The removable rotor of a centrifuge needs a centre piece that sets it true on the motor shaft at 4,000 rpm, takes 0.2 N m from it and comes off by hand. Measured upward from the shaft's cross pin, which is 3 mm thick and 18 long, the shaft is 12 mm up to 11.7, narrows to 8.5 at 16.5 on a cone of 40° included angle, and carries an M8 thread that ends at 27.5; a cap nut, tightened to 3 N m while the rotor is held by hand, holds the rotor down, and must find no thread until the pin has engaged. The rotor's nylon is moulded round this part from 2.5 to 10.5, and the motor's boss lies 10.5 below the pin; make 3,000 a year.

The pin drives only if the nut slackens; until then the cone both centres the hub and drives it by friction. Its slope, tan 20° = 0.36, is above normal friction, so it lets go without a puller. The nut presses with about 3 / (0.2 x 0.008) = 1,900 N, or 33 MPa on the cone's 56 mm² seen from above, which brass bears easily.

A 3.2 slot across the lower end takes the pin. It leaves 0.5 free above the pin, so the hub sits on its cone and not on the pin. Two 45° ramps lead into the slot and turn the hub as it is lowered. If it stays on their crests it stands 10 high; its top is then at 29.5, above the thread's end at 27.5, and the nut can't start.

A groove 3 high and 20 across, between shoulders of 22 and 28, locks the nylon lengthwise. Against turning, the 22 shoulder has a straight knurl of 1 mm pitch over its whole height of 5. On a smooth shoulder the nylon's shrinkage would carry the motor's torque, 0.2 / 0.011 = 18 N at the surface, but tightening the nut against the held rotor sends 3 N m through the same joint, or 3 / 0.011 = 270 N. A smooth round surface can't be trusted with that, as nylon creeps and swells with moisture: the hub could come to slip in the rotor. The nylon fills the knurl's 69 grooves, 0.4 deep, and presses on their flanks with 270 / (69 x 0.4 x 5) = 2 MPa, which it bears easily.

Free-cutting brass C360 is turned from 28 mm bar, so bore and cone can be cut in one clamping; slot and ramps are milled. The knurl is rolled on the lathe, on a shoulder first turned to 21.7, as rolling raises the crests to 22.

CAD program (CadQuery, mm):

```python
"""Hub. Its axis is z, upward; the middle of the shaft's cross pin, from which the brief measures, is at z = DRIVE_Z."""

from math import radians, tan
import cadquery as cq

ROTOR_Z = 148
BOSS_Z = ROTOR_Z - 4
ROTOR_FLOOR = ROTOR_Z + 4
HUB_Z, HUB_TOP, NOSE_R, DRIVE_Z = 133, 161, 9, 141.5
SHAFT_R, CONE_R, CONE_TOP, CONE_ANGLE = 6, 4.25, 158, 20  # 40 degrees included, so that it releases by itself
KNURL_GROOVES, KNURL_DEPTH = 69, 0.4  # 1 mm pitch on the 22 shoulder


def cone(r):
    """The place on the rotor's seat that has this radius."""
    return r, CONE_TOP - (r - CONE_R) / tan(radians(CONE_ANGLE))


hub = (
    cq.Workplane("XZ")
    .polyline([(SHAFT_R, HUB_Z), (NOSE_R, HUB_Z), (NOSE_R, BOSS_Z), (11, BOSS_Z), (11, ROTOR_FLOOR - 3), (10, ROTOR_FLOOR - 3), (10, ROTOR_FLOOR), (14, ROTOR_FLOOR),
               (14, HUB_TOP - 0.5), (13.5, HUB_TOP), (CONE_R, HUB_TOP), cone(CONE_R), cone(SHAFT_R)])
    .close()
    .revolve(360, (0, 0, 0), (0, 1, 0))
)

# Two ramps turn the shaft's cross pin into its slot; while the hub stands on their crests, the nut finds no thread
ramps = (
    cq.Workplane("YZ")
    .polyline([(0.5 - NOSE_R, HUB_Z), (NOSE_R - 0.5, HUB_Z), (0, HUB_Z + NOSE_R - 0.5)])
    .close()
    .extrude(15, both=True)
)
slot = (
    cq.Workplane("XY", origin=(0, 0, HUB_Z))
    .rect(30, 2 * 1.6)
    .extrude(DRIVE_Z + 2 - HUB_Z)
)

# The nylon fills the knurl's 90 degree grooves, so that the hub can't turn in the rotor while the nut is tightened
knurl = (
    cq.Workplane("XY", origin=(0, 0, BOSS_Z - 1))
    .polarArray(11, 0, 360, KNURL_GROOVES)
    .polygon(4, 2 * KNURL_DEPTH)
    .extrude(ROTOR_FLOOR - 3 - BOSS_Z + 2)
)

result = hub.cut(ramps).cut(slot).cut(knurl)
```
